- One half of a hand grip on the lever of a robot tool changer. The other half lies behind the lever and receives the screws.
- The lever is a steel tab 15 mm wide and 5.8 mm thick, with a round end at 147.5 mm from the turning axis. It has 4.5 mm holes at 110, 125 and 140 mm.
- Toward the axis the tab widens, from 104.9 mm inward, into a disc of 100 mm radius, which the grip must not touch.
- Three M4 × 14 cap screws, heads 7 mm across and 4 mm high, must not be felt by the hand.
- Hand force: up to 250 N.
- Nothing may reach beyond 175 mm from the axis.
- Quantity: 600 a year.

A bare 5.8 mm tab would cut into the hand at 250 N, so the grip is a rounded taper: 19 mm at the inner end, growing to a 24.5 mm ball that keeps the hand from slipping off. It starts at 100.5 mm from the axis and ends at 157 mm.

The half is milled from 6061-T6, polished and anodised. For 600 a year this needs no mould.

Its pocket is 15.2 mm wide and 2.8 mm deep. Two such pockets make 5.6 mm for a 5.8 mm tab, so the halves never meet and the screws clamp the steel. Inside 107 mm the pocket opens to full width, clear of the tab's widening.

The screw heads sit in 7.5 mm counterbores, 4.7 mm from the split. Their tops then lie at 8.7 mm, just under the skin at the thin end, with 1.9 mm of metal below the heads.

The model, in FreeCAD:

```python
"""Grip front. X runs outward along the lever from its first hole, which is 110 mm from the turning axis; the split lies on z = 0."""

import math
import FreeCAD as App
import Part
from FreeCAD import Vector

M4_CLEAR = 4.5
RING_T = 5.8
TAB_W = 15
GRIP_SPAN = 34.5
GRIP_SMALL_D, GRIP_BALL_D = 19, 24.5
GRIP_SCREWS, GRIP_PITCH = 3, 15
GRIP_CBORE_D, GRIP_SEAT_Z = 7.5, 4.7
GRIP_SEAM = 0.2
GRIP_POCKET_W, GRIP_POCKET_DEPTH, GRIP_RELIEF_X = TAB_W + 0.2, (RING_T - GRIP_SEAM) / 2, -3


GRIP_TAPER = math.degrees(math.asin((GRIP_BALL_D - GRIP_SMALL_D) / 2 / GRIP_SPAN))
GRIP_HOLES = [(k * GRIP_PITCH, 0) for k in range(GRIP_SCREWS)]


def arc(x, radius, start, end):
    """Points at the start, middle and end of an arc centred on the X axis, angles in degrees."""
    angles = [math.radians(a) for a in (start, (start + end) / 2, end)]
    return [Vector(x + radius * math.cos(a), radius * math.sin(a), 0) for a in angles]


def grip_shell():
    """Half of the tapered grip along X, split on z = 0, with the pocket for the lever's tab."""
    ball = arc(GRIP_SPAN, GRIP_BALL_D / 2, 0, 90 + GRIP_TAPER)
    small = arc(0, GRIP_SMALL_D / 2, 90 + GRIP_TAPER, 180)
    profile = Part.Wire([
        Part.Arc(*ball).toShape(),
        Part.makeLine(ball[2], small[0]),
        Part.Arc(*small).toShape(),
        Part.makeLine(small[2], ball[0]),
    ])
    shell = Part.Face(profile).revolve(Vector(0, 0, 0), Vector(1, 0, 0), 180)

    end_x = GRIP_HOLES[-1][0]
    w, r = GRIP_POCKET_W / 2, GRIP_BALL_D / 2
    points = [
        Vector(end_x, w, 0),
        Vector(GRIP_RELIEF_X, w, 0),
        Vector(GRIP_RELIEF_X, r, 0),
        Vector(GRIP_RELIEF_X - GRIP_BALL_D, r, 0),
        Vector(GRIP_RELIEF_X - GRIP_BALL_D, -r, 0),
        Vector(GRIP_RELIEF_X, -r, 0),
        Vector(GRIP_RELIEF_X, -w, 0),
        Vector(end_x, -w, 0),
    ]
    round_end = Part.Arc(points[-1], Vector(end_x + w, 0, 0), points[0]).toShape()
    outline = Part.Wire(Part.makePolygon(points).Edges + [round_end])
    pocket = Part.Face(outline).extrude(Vector(0, 0, GRIP_POCKET_DEPTH))
    return shell.cut(pocket).removeSplitter()


grip = grip_shell()
for x, y in GRIP_HOLES:
    grip = grip.cut(Part.makeCylinder(M4_CLEAR / 2, GRIP_BALL_D / 2, Vector(x, y, 0)))
    grip = grip.cut(Part.makeCylinder(GRIP_CBORE_D / 2, GRIP_BALL_D / 2 - GRIP_SEAT_Z, Vector(x, y, GRIP_SEAT_Z)))

result = grip.removeSplitter()
Part.show(result)
```
